- Stiffens an open-bottomed sheet channel near each end, so that its two side walls can't lean. One of the two also serves as the panel for a switch and a fuse.
- Side walls: 164 mm apart inside. Each has two M3 clearance holes, 8 and 25 mm above the datum and 10.5 mm from the plate's outer face.
- The datum is the plate's lower edge. The channel's roof is 36 mm above it. At one end, suspension pins that stand 0.3 mm inside the walls swing past 0.5 mm below it, so the plate can't reach lower.
- Motors or an axle bar pass as close as 2 mm outside the outer face, so nothing of the plate may stand out there.
- Toggle switch, M12, body 29 mm across and 17.5 mm high; fuse holder, 12 mm thread with a 14 mm nut. Both sit in a panel of up to 3 mm, side by side.
- Indoor use. Ten plates a year.

A flat web with a flange at each end ties the walls together and takes their screws directly. It is cut and bent from 2 mm 5052 sheet, and both ends of the channel use the same plate, so there is one cutting file.

The plate is 164 mm over its flanges and 33 mm high, which leaves 3 mm under the roof. The flanges are 16 mm long and point inward, away from the motors and the axle bar. Each has two 3.4 mm holes.

The two 12.2 mm panel holes are 28 mm apart and 22 mm up. Half the switch body takes 14.5 mm of that and the corner of the fuse's nut 8.1 mm, so 5.4 mm stays free. Two slots of 38 × 19 mm save about 7 g and leave strips of 7 mm above and below.

The model, in build123d:

```python
"""Cross plate."""

from types import SimpleNamespace as Sizes
from build123d import *

CLEAR = {2: 2.2, 2.5: 2.7, 3: 3.4, 4: 4.5, 5: 5.5}  # clearance holes
SHEET = 2
HULL_HALF = 84
CROSS_HIGH = 33
CROSS_FLANGE = 16
CROSS_SCREW, CROSS_SCREW_Z, CROSS_CUT_OUT = 10.5, (8, 25), Sizes(y=53, long=38, high=19)
PANEL_HOLES, PANEL_UP = {"switch": (-10, 12.2), "fuse": (18, 12.2)}, 22  # y from the plate's middle, and diameter
DOWN = (Align.CENTER, Align.CENTER, Align.MAX)


def bent_strip(points, thick, plane):
    """The section of a bent sheet along its middle; the inside radius is one thickness."""
    with BuildSketch(plane) as strip:
        with BuildLine():
            FilletPolyline(*points, radius=1.5 * thick)
        trace(line_width=thick)
    return strip.sketch


def drilled(d, depth):
    Cylinder(d / 2, depth, align=DOWN, mode=Mode.SUBTRACT)


half, mid = HULL_HALF - 1.5 * SHEET, SHEET / 2
with BuildPart() as plate:
    extrude(bent_strip([(CROSS_FLANGE, -half), (mid, -half), (mid, half), (CROSS_FLANGE, half)], SHEET, Plane.XY), CROSS_HIGH, (0, 0, 1))
    for y, d in PANEL_HOLES.values():
        with Locations(Pos(0, y, PANEL_UP) * Rot(0, -90, 0)):
            drilled(d, SHEET)
    with BuildSketch(Plane.YZ), Locations(*[(side * CROSS_CUT_OUT.y, CROSS_HIGH / 2) for side in (-1, 1)]):
        SlotOverall(CROSS_CUT_OUT.long, CROSS_CUT_OUT.high)
    extrude(amount=SHEET, mode=Mode.SUBTRACT)
    with Locations(*[Pos(CROSS_SCREW, side * (half + mid), z) * Rot(-90 * side, 0, 0) for z in CROSS_SCREW_Z for side in (-1, 1)]):
        drilled(CLEAR[3], SHEET)

result = plate.part
```
